A reagent pump delivers through a soft tube that must reach out over a vessel and then point straight down. The arm carries that tube. Distances x run outward from the pump's axis, heights z from the tube's level centreline.

1. Tube: 4 mm outside. It runs level, bends down on a 10 mm radius, and drops at x = 158 to z = −20. It is threaded in after the arm is fixed.
2. Gland: a 10 mm tenon from x = 23.5 to 35, narrowing by 0.6° a side, with a flat 4.2 mm below centre. The arm is joined to it for good.
3. Nut: turns round the arm's inner end, from x = 13.5 to 32, with a bore of 14.5 mm or more from x = 23. It must stay captive.
4. Tip: 6.5 mm outside at z = −21.5, narrowing evenly to 6.3 mm at its top at z = −12, to be kept upright.

The arm carries only itself, tube and tip. It gets drips of reagent and is wiped with ethanol. 3,000 a year.

PP stands up to reagent drips and ethanol, and at this volume an injection mould is worth its cost.

A closed pipe with a bend couldn't release its core, so the arm is an upturned U, open below. Its outer radius falls from 7.4 mm at the root to 4.5 mm at the elbow, with walls of 2.1 to 2.4 mm. The depth is greatest where the bending is.

Close to the elbow, at x = 144, the channel changes sides and opens upward, so the bend can also be formed without a loose core. The two channels meet on a face that leans 5°, where the mould's steel shuts without scraping. The tube passes through there.

The socket copies the tenon's flat, which keeps the tip pointing down. A 14 mm collar around it runs inside the nut, and the wider root behind keeps the nut on. At the far end a sleeve, bored 0.08 mm under the tip's size, steadies the tip over 9.5 mm.

The part in build123d (millimetres):

```python
"""Arm. Runs along x. The tube lies in a channel that is open below, and shows on top at the elbow."""

from math import radians, tan
from build123d import *

DRAFT, WALL = 0.6, 2.2
SHUT_OFF = 5
TUBE_D = 4
TENON_D = 10
TENON_FLAT = 4.2
ARM_ROOT, ARM_SOCKET, REACH, ELBOW_R = 32.5, (23.5, 35), 158, 10
ARM_ROOT_R, ARM_END_R, SLEEVE_END, TROUGH_L = 7.4, 4.5, -21.5, 4
TIP_TOP = -12
TIP_D = 6.5
PRESS = 0.08
CUT = Mode.SUBTRACT


def turned(*profile):
    """A solid of revolution about z."""
    with BuildPart() as p:
        with BuildSketch(Plane.XZ):
            Polygon(*profile, align=None)
        revolve(axis=Axis.Z)
    return p.part


def ring(bore, d, z0, z1):
    return turned((bore / 2, z0), (d / 2, z0), (d / 2, z1), (bore / 2, z1))


def spindle(outline, *grooves):
    with BuildPart() as p:
        add(turned((0, outline[0][1]), *outline, (0, outline[-1][1])))
        for r, z0, z1 in grooves:
            add(ring(2 * r, 50, z0, z1), mode=CUT)
    return p.part


def pin(d, length, draft=DRAFT):
    """A boss or core pin: d at z = 0, and wider toward z = length, or narrower where draft is negative."""
    return spindle([(d / 2, 0), (d / 2 + abs(length) * tan(radians(draft)), length)])


def tenon(length):
    """The gland's end in the arm, with a flat below."""
    with BuildPart() as p:
        add(pin(TENON_D, length, -DRAFT))
        split(bisect_by=Plane(Pos(0, -TENON_FLAT) * Rot(-90 - DRAFT, 0, 0)))
    return p.part


def arch(x, r, drop, lean=0):
    """An upturned U across the arm at x: round above the tube's axis, with drafted legs below."""
    with BuildSketch(Pos(x, 0) * Rot(0, lean, 0) * Plane.YZ.location) as s:
        foot = r + drop * tan(radians(1.5))
        with BuildLine():
            ThreePointArc((r, 0), (0, r), (-r, 0))
            Polyline((-r, 0), (-foot, -drop), (foot, -drop), (r, 0))
        make_face()
    return s.sketch


knee, room = REACH - ELBOW_R, TUBE_D / 2 + 0.2
with BuildPart() as trough:
    with BuildSketch(Plane.YZ.offset(knee)):
        Polygon((0.4 - room, -room), (room - 0.4, -room), (room + 0.3, 1.2), (room + 0.5, 5), (-room - 0.5, 5), (-room - 0.3, 1.2), align=None)
    extrude(amount=-2 * TROUGH_L)
    split(bisect_by=Plane(Pos(knee - TROUGH_L, 0) * Rot(0, 90 - SHUT_OFF, 0)))
with BuildPart() as p:
    loft([arch(ARM_ROOT, ARM_ROOT_R, ARM_ROOT_R), arch(knee, ARM_END_R, ARM_END_R)])
    split(bisect_by=Plane(Pos(knee, 0) * Rot(0, SHUT_OFF - 90, 0)))  # the legs' ends lean with the mould's parting
    loft([arch(ARM_SOCKET[1], ARM_ROOT_R - WALL, 9, lean=1.5), arch(knee - TROUGH_L, room, 9, lean=-SHUT_OFF)], mode=CUT)
    add(trough.part, mode=CUT)
    with BuildSketch(Plane.YZ.offset(knee)) as elbow:
        Circle(ARM_END_R - 0.05)
        Polygon((0.4 - room, -room), (room - 0.4, -room), (room + 0.3, 1.2), (5, 1.2), (5, 5), (-5, 5), (-5, 1.2), (-room - 0.3, 1.2), align=None, mode=CUT)
    revolve(axis=Axis((knee, 0, -ELBOW_R), (0, 1, 0)), revolution_arc=90)
    extrude(elbow.sketch, amount=-1)
    with Locations((REACH, 0)):
        add(turned(((TIP_D - PRESS) / 2, SLEEVE_END), (ARM_END_R - 0.25, SLEEVE_END), (ARM_END_R - 0.1, -ELBOW_R), (room - 0.05, -ELBOW_R), (room - 0.05, TIP_TOP), ((TIP_D - PRESS) / 2 - 0.1, TIP_TOP)))
    with Locations(Plane.YZ):
        add(spindle([(7, ARM_SOCKET[0]), (7.1, ARM_ROOT)]))
    with Locations(Plane.YZ.offset(ARM_SOCKET[0])):
        add(tenon(ARM_SOCKET[1] - ARM_SOCKET[0] + 1), mode=CUT)

result = p.part
```
